An 89 g position tracker rides on a clip on top of a headphone band, and this part holds the clip down from beneath. The band is 22 mm wide and 8 mm thick. The clip's two legs come down beside it, 15 mm to each side of the band's middle, and end 0.3 mm above its underside with M3 threads facing down. The wearer's hair lies just below, so nothing may catch. The clip must stay put when the head is shaken, and come off with a key. Three are needed a year.

A flat bar across the underside of the band closes the clip into a loop. The legs end 0.3 mm short, so as the screws tighten, the bar bears on the band before it reaches the legs. That nips the band, and the clip can't slide.

I have it sintered in nylon, lying flat. It is 40 mm long, which leaves 5 mm beyond each screw, and 11 mm wide with fully rounded ends that don't catch hair.

The thickness of 3 mm follows from the screw heads. An M3 countersink 6.75 mm across is about 1.7 mm deep here, where it meets the 3.4 mm hole, so the heads sink in flush and 1.3 mm of material is left under them. Across the width, 2.1 mm remains on each side of a head.

CAD program (OpenSCAD, mm):

```openscad
// Clip keeper.

$fn = 96;

CLEARANCE = 3.4;  // M3
COUNTERSINK = 6.75;  // for ISO 10642 M3
CLIP_SCREWS = [-15, 15];
CLIP_KEEPER = [40, 11, 3];
eps = 0.01;

module slot(length, width) {
    hull()
        for (side = [-1, 1])
            translate([side * (length - width) / 2, 0])
                circle(d = width);
}

// A through hole with its countersink opening at z = 0.
module countersunk(depth) {
    translate([0, 0, -eps])
        cylinder(d = CLEARANCE, h = depth + 2 * eps);
    translate([0, 0, -eps])
        cylinder(r1 = COUNTERSINK / 2 + eps, r2 = 1, h = COUNTERSINK / 2 - 1 + eps);
}

module keeper() {
    difference() {
        linear_extrude(CLIP_KEEPER[2])
            slot(CLIP_KEEPER[0], CLIP_KEEPER[1]);
        for (x = CLIP_SCREWS)
            translate([x, 0, 0])
                countersunk(CLIP_KEEPER[2]);
    }
}

keeper();
```
